Design the piece that keeps two ball bearings apart in a small drone motor.

- The bearings are 5 x 11 x 5 mm, with inner rings 6.9 mm in outside diameter. They sit in a fixed tube, with 13 mm between their facing sides.
- Between them the tube's bore is 9.5 mm.
- The shaft, 4.98 mm with a 0.3 mm chamfer, is slid in by hand from above after both bearings are in place. Nobody can reach the part then, so it must already lie where the shaft will find it.
- It turns with the inner rings at up to 9,900 rpm and must touch neither the outer rings nor the tube.
- Axial load up to 27 N.
- The motor runs open to sea water.
- 4,000 a year.

The length is given, 13 mm, and the ends may touch only the inner rings, so the body is 6.7 mm across against their 6.9 mm. At 27 N the end faces see about 3 MPa at most, so aluminium is ample; anodising protects it from the sea.

The real problem is the blind assembly. A plain 6.7 mm sleeve could lie 1.4 mm off centre in the 9.5 mm tube, and the shaft would hit its end. I add a collar 9.2 mm across and 3 mm long, which keeps it within 0.15 mm of centre. A 0.3 mm chamfer at the top of the bore then leads the shaft in.

The bore is 5.2 mm, so on the shaft the spacer can shift by only 0.11 mm. That is less than the collar's 0.15 mm of clearance, and the collar runs free of the tube. Everything is turned from bar in one chucking.

The part in OpenSCAD (millimetres):

```openscad
// Bearing spacer.

$fn = 96;

TUBE_BORE = 9.5;
TUBE_TOP = 26;
BEARING_BORE = 5;
BEARING_W = 5;
BEARING_RING_D = 6.9;
CLIP_SLOT_H = 3;
RING_SPACER_BORE = BEARING_BORE + 0.2;  // between the inner rings
RING_SPACER_COLLAR = [TUBE_BORE - 0.3, 2, 5];  // its collar (diameter, from, to) centres it for the shaft

// A round piece from the (radius, z) corners of its half section.
module turned(corners) {
    rotate_extrude()
        polygon(corners);
}

RING_SPACER_R = BEARING_RING_D / 2 - 0.1;
RING_SPACER_L = TUBE_TOP - CLIP_SLOT_H - 2 * BEARING_W;

diameter = RING_SPACER_COLLAR[0];
low = RING_SPACER_COLLAR[1];
high = RING_SPACER_COLLAR[2];

turned([
    [RING_SPACER_BORE / 2, 0],
    [RING_SPACER_R, 0],
    [RING_SPACER_R, low],
    [diameter / 2, low],
    [diameter / 2, high],
    [RING_SPACER_R, high],
    [RING_SPACER_R, RING_SPACER_L],
    [RING_SPACER_BORE / 2 + 0.3, RING_SPACER_L],
    [RING_SPACER_BORE / 2, RING_SPACER_L - 0.3]
]);
```
